- Keeps the outer ring of a servo motor's rear bearing in its aluminium seat, against 222 N pushing rearwards. 20,000 a year.
- z = 0 at the bearing's rear face, z rearwards; centre on the shaft axis.
- Bearing: the ring's flat face runs from 26.2 to 31.2 mm diameter, with a rubber seal inside it. The face stands 0.15 mm above the floor round it.
- Bracket: a 48 H8 bore surrounds that floor, with three M3 threads on a 39 mm circle, 120° apart.
- A circlip on the turning shaft sweeps 18.1 mm diameter.
- Above: an encoder base whose spigot, 45.3 mm inside, comes down to z = 1.8. Within the spigot, round the screws, there is room up to z = 3.5, heads included.
- Dry, inside a closed cover.

A flat ring does this job, so it is pierced and blanked in a compound die from 1.5 mm S355, then tumbled and zinc plated.

The thickness comes from the room above. It leaves 0.3 mm under the encoder's spigot, and a button head of 1.65 mm ends at z = 3.15, below the base.

The outside is 47.8 mm, which drops into the 48 mm bore and centres itself. The hole is 27.5 mm: the plate bears on 1.85 mm of the ring's face all round, stays off the seal and is well clear of the circlip.

Because the ring stands 0.15 mm proud, the screws pull the plate down onto the bearing before it can rest on the floor, and the ring is held without play. The thrust's direct share is 74 N a screw. The three holes are 3.4 mm.

CAD program (CadQuery, mm):

```python
"""Bearing retainer."""

import math
import cadquery as cq

M3 = 3
M4 = 4
CLEAR = {M3: 3.4, M4: 4.5}
RETAINER_CIRCLE, RETAINER_PLAY, RETAINER_BORE, RETAINER_T = 39, 0.2, 27.5, 1.5
REGISTER_D = 48
POST_ANGLE = 60


def polar(radius, degrees):
    return radius * math.cos(math.radians(degrees)), radius * math.sin(math.radians(degrees))


RETAINER_SCREWS = [polar(RETAINER_CIRCLE / 2, POST_ANGLE + 120 * k) for k in range(3)]

result = (
    cq.Workplane("XY")
    .circle((REGISTER_D - RETAINER_PLAY) / 2)
    .circle(RETAINER_BORE / 2)
    .pushPoints(RETAINER_SCREWS)
    .circle(CLEAR[M3] / 2)
    .extrude(RETAINER_T)
)
```
